Under a cabinet's door there is a gap, left open so that a trolley can roll in without a threshold. Close it to view and to shoes with a skirt that swings with the door.

Take the floor and the door's centreline as datum. The door's bottom rail spans 116 to 146 mm above the floor. In its rear face are M6 nuts at a height of 131, 178 either side of the centre. A clear plastic guard, 5 mm thick, lies against the skirt's back on the same screws and seals down to the floor with a soft lip. The posts stand 700 apart.

Keep at least 20 off the floor, clear of standing water. Expect mop water, cleaning agents and knocks from castors. 100 a year.

Mop water decides the material: 304 stainless, passivated, with no paint for castors to chip. The skirt is a flat laser-cut sheet, 690 x 117 mm and 1.5 thick, and weighs just under 1 kg.

It needs no folds. The rail holds its upper edge flat, and the 5 mm guard backs it below.

Its lower edge is 24 mm above the floor and its upper edge 5 mm below the top of the rail, where it can't catch on the glazing. Five millimetres remain at each post. Two 6.6 mm holes, 107 mm above the lower edge, match the nuts in the rail. The corners have a 3 mm radius.

Shoes and hands get near the lower edge, so the laser's burr has to be taken off by hand before passivating.

CAD program (CadQuery, mm):

```python
"""Skirt. Lies on the back of the door and closes the gap that the trolley needs.

x = 0 is the door's centreline; y points up from the skirt's lower edge, 24 above the floor.
"""

import cadquery as cq

CLEAR = {2.5: 2.9, 3: 3.4, 4: 4.5, 5: 5.5, 6: 6.6, 8: 9, 10: 11}  # clearance holes
CELL = 30
DOOR_Z = 116
DOOR_H = 1350
DOOR_RAIL_Z = (DOOR_Z + CELL / 2, 796, DOOR_Z + DOOR_H - CELL / 2)
SKIRT_Z, SKIRT_W, SKIRT_T = 24, 690, 1.5
SKIRT_H = DOOR_RAIL_Z[0] + 10 - SKIRT_Z
KICK_SCREWS = (-178, 178)

skirt = (
    cq.Workplane("XY")
    .box(SKIRT_W, SKIRT_H, SKIRT_T, centered=(True, False, False))
    .edges("|Z")
    .fillet(3)
    .faces(">Z")
    .workplane(origin=(0, 0, SKIRT_T))
    .pushPoints([(x, DOOR_RAIL_Z[0] - SKIRT_Z) for x in KICK_SCREWS])
    .hole(CLEAR[6])
)

result = skirt
```
